The first toothed part of a micro servo's gear train sits on the motor's plain 1.0 mm shaft, which ends 2.2 mm above the motor's bush, and turns at up to 17,000 rpm with 1.85 mN m at stall. It drives a nylon wheel of 21 teeth, module 0.2, 20 degrees, profile shift -0.3, on a centre 3.1 mm away, whose face lies 1.3 to 2.2 mm above the bush; another wheel, 8.88 mm across and centred 5.85 mm away, passes beside it lower down. The space is greased, a further wheel runs 2.4 mm above the bush, the maker cannot cut teeth this fine, and 100,000 are wanted each year.

The 3.1 mm centre distance at module 0.2 leaves ten teeth for this side, a 2.1:1 step. Such teeth are too fine for the maker to cut, so they come ready-formed on drawn brass rod. The works only faces, drills and parts it, then sizes the bore. That asks for the same teeth over the whole 2 mm length, although only 0.9 mm meshes.

A profile shift of +0.3 thickens the small teeth and balances the wheel's -0.3. The tips reach 2.5 mm across, which leaves about 0.15 to the large wheel alongside.

The bore is 0.99 on a 1.0 shaft. At stall the press must hold 1.85 / 0.5 = 3.7 N at the shaft's surface. The lower 0.8 mm opens to 1.05, which guides the pinion on straight before the press begins and still leaves about 0.27 of brass under the tooth roots.

The model, in OpenSCAD:

```openscad
// Motor pinion. z = 0 is its lower end, 0.2 mm above the motor's bush.

$fn = 96;
eps = 0.01;

PRESSURE_ANGLE = 20;
CLEARANCE = 0.3;
BACKLASH = 0.12;
TIP_LAND = 0.25;  // of the module: teeth that would be more pointed are topped
MODULE = 0.2;
COUNT = 10;
SHIFT = 0.3;

PINION_L = 2;
PINION_BORE = 0.99;
RELIEF_D = 1.05;  // guides the pinion onto the shaft and shortens the press
RELIEF_L = 0.8;

pitch_r = MODULE * COUNT / 2;
base_r = pitch_r * cos(PRESSURE_ANGLE);
full_tip_r = MODULE * (COUNT / 2 + 1 + SHIFT);
root_r = full_tip_r - (2 + CLEARANCE) * MODULE;
foot_r = max(base_r, root_r + 0.3 * MODULE);
thickness = MODULE * (PI / 2 + 2 * SHIFT * tan(PRESSURE_ANGLE) - BACKLASH);

function polar(radius, degrees) = radius * [cos(degrees), sin(degrees)];

// Half of a tooth's angle at a radius, between its involute flanks
function half_angle(radius) =
    let (roll = acos(min(base_r / radius, 1)))
    (thickness / (2 * pitch_r) + tan(PRESSURE_ANGLE) - tan(roll)) * 180 / PI
        - PRESSURE_ANGLE + roll;

function topped(radius) =
    2 * radius * half_angle(radius) * PI / 180 < TIP_LAND * MODULE
        ? topped(radius - 0.01 * MODULE)
        : radius;

// Signed angle from vector u to vector v
function turn(u, v) = atan2(cross(u, v), u * v);

// Arc from a through b to c in n steps, without its end point
function arc(a, b, c, n) =
    let (
        u = b - a,
        v = c - a,
        uu = u * u,
        vv = v * v,
        centre = a + [v.y * uu - u.y * vv, u.x * vv - v.x * uu] / (2 * cross(u, v)),
        start = a - centre,
        sweep = turn(start, b - centre) + turn(b - centre, c - centre)
    )
    [for (i = [0 : n - 1])
        let (t = sweep * i / n)
        centre + [start.x * cos(t) - start.y * sin(t),
                  start.x * sin(t) + start.y * cos(t)]];

// An involute spur gear's outline with round roots, one tooth on +x.
module teeth() {
    tip_r = topped(full_tip_r);
    mid_r = (foot_r + tip_r) / 2;
    foot_a = half_angle(foot_r);
    mid_a = half_angle(mid_r);
    tip_a = half_angle(tip_r);
    step = 360 / COUNT;

    polygon([
        for (k = [0 : COUNT - 1])
            let (
                at = k * step,
                rising = arc(polar(foot_r, at - foot_a), polar(mid_r, at - mid_a),
                             polar(tip_r, at - tip_a), 12),
                tip = arc(polar(tip_r, at - tip_a), polar(tip_r, at),
                          polar(tip_r, at + tip_a), 6),
                falling = arc(polar(tip_r, at + tip_a), polar(mid_r, at + mid_a),
                              polar(foot_r, at + foot_a), 12),
                root = arc(polar(foot_r, at + foot_a), polar(root_r, at + step / 2),
                           polar(foot_r, at + step - foot_a), 32)
            )
            each concat(rising, tip, falling, root)
    ]);
}

module pinion() {
    difference() {
        linear_extrude(PINION_L) teeth();
        translate([0, 0, -eps]) cylinder(d = PINION_BORE, h = PINION_L + 2 * eps);
        translate([0, 0, -eps]) cylinder(d = RELIEF_D, h = RELIEF_L + eps);
    }
}

pinion();
```
